Between an air cylinder's rod and the lever of a tilting tool plate, a short link passes on 394 N of push and 339 N of pull, and swings up to 16 degrees as the lever goes round. It runs on two plain 6 mm steel pins, 24 mm apart, each held in a fork with a 6.6 mm wide slot; the rod's fork leaves 8 mm from the pin's centre to the bottom of its slot. The joint moves twice in every 15 s cycle and nobody will oil it; 300 a year.

The link is phosphor bronze, and both its eyes are 8 mm H7, for dry-running plastic bushes 6 x 8 x 6 that are pressed in after tumbling and run with play on the pins. As its own bearing the link would keep more metal beside the pins, but it would miss the need to run without oil: phosphor bronze wants a lubricant, and dry on plain steel pins it wears, with 9 mm of sliding in the lever's eye in every cycle.

It is 6 mm thick, which leaves 0.3 mm on each side in the forks. At full tilt the push rises to 394 / cos 16° = 410 N, and each bush sees 410 / (6 x 6) = 11 MPa, low for such bushes.

Round ends of 6 mm radius leave 2 mm to the bottom of the rod's fork, so the link swings freely. Beside each eye 2 mm of metal remains, and the pull stresses it to 339 / cos 16° / (2 x 2 x 6) = 15 MPa, which is low.

The plain oblong is milled from plate with both eyes reamed in the same clamping, which fixes their distance, and then tumbled. The bronze needs no coating.

CAD program (FreeCAD, mm):

```python
"""Wrist link."""

import FreeCAD as App
import Part
from FreeCAD import Vector

BACK = Vector(0, 1, 0)

LINK_L = 24
LINK_T = 6
LINK_PIN = 6
LINK_EYE = LINK_PIN + 2  # H7 seats for dry-running bushes 6 x 8 x 6


def make_wrist_link():
    r = LINK_PIN
    y = -LINK_T / 2
    outline = Part.Wire([
        Part.Arc(Vector(r, y, LINK_L), Vector(0, y, LINK_L + r), Vector(-r, y, LINK_L)).toShape(),
        Part.LineSegment(Vector(-r, y, LINK_L), Vector(-r, y, 0)).toShape(),
        Part.Arc(Vector(-r, y, 0), Vector(0, y, -r), Vector(r, y, 0)).toShape(),
        Part.LineSegment(Vector(r, y, 0), Vector(r, y, LINK_L)).toShape(),
    ])
    link = Part.Face(outline).extrude(BACK * LINK_T)
    eyes = [Part.makeCylinder(LINK_EYE / 2, LINK_T, Vector(0, y, z), BACK) for z in (0, LINK_L)]
    return link.cut(eyes)


result = make_wrist_link()
Part.show(result)
```
